Design the plate between a centrifuge's motor and its three rubber mounts. Datum is the vertical spin axis, with x to the user's left and y to the front.

The motor stands on top. It is 120 mm in diameter, weighs 5.7 kg and has four M6 threads, 14 mm deep, on a 45 mm radius at 45, 135, 225 and 315 degrees from x. The mounts are 25 mm across and sit below on an 82 mm radius at 90, 210 and 330 degrees. Their M6 studs rise 14 mm and take ISO 7040 lock nuts.

An accelerometer with a 5 mm long M5 stud sits at x = -72, y = 30 and must feel the motor's shaking.

The power board lies behind y = -68 and a resistor beyond x = 101. Both are lowered in after the motor, so keep clear above them.

The plate also carries a 2 kg rotor at 16,000 rpm and up to 1 N m of torque. It stays dry. Yearly need: 3,000.

Everything here bolts to one of two parallel faces, so the plate is a flat laser-cut blank of S235, zinc-plated, with no bends.

The thickness is 6 mm. A 14 mm mount stud then stands 8 mm proud, just enough to fill a lock nut. The accelerometer's 5 mm stud finds its full length of thread in the plate itself, so the sensor sits directly on the steel that the motor shakes.

The outline is a disc of 98 mm radius, which leaves 98 - 82 - 12.5 = 3.5 mm of steel outside each mount. A full disc would cover the first 30 mm of the power board. The rear is therefore cut straight at y = -62, 6 mm short of the board, and the board can be lowered in past it.

The seven holes for motor and mounts are 6.6 mm, clear of M6. The sensor's hole is tapped after cutting. There is a 50 mm hole in the middle.

The model, in build123d:

```python
"""Motor plate."""

from math import cos, radians, sin
from build123d import *

CLEAR = {3: 3.4, 4: 4.5, 5: 5.5, 6: 6.6}


def polar(r, angle):
    return r * cos(radians(angle)), r * sin(radians(angle))


MOUNTS = [polar(82, a) for a in (90, 210, 330)]
PLATE_R, PLATE_T, PLATE_REAR, SENSOR_AT = 98, 6, -62, (-72, 30)
MOTOR_SCREWS = [polar(45, a) for a in range(45, 360, 90)]

with BuildPart() as p:
    with BuildSketch():
        Circle(PLATE_R)
        with Locations((0, PLATE_REAR)):
            Rectangle(2 * PLATE_R, PLATE_R, align=(Align.CENTER, Align.MAX), mode=Mode.SUBTRACT)
        for d, places in ((50, [(0, 0)]), (CLEAR[6], MOUNTS + MOTOR_SCREWS), (5, [SENSOR_AT])):
            with Locations(*places):
                Circle(d / 2, mode=Mode.SUBTRACT)
    extrude(amount=PLATE_T)

result = p.part
```
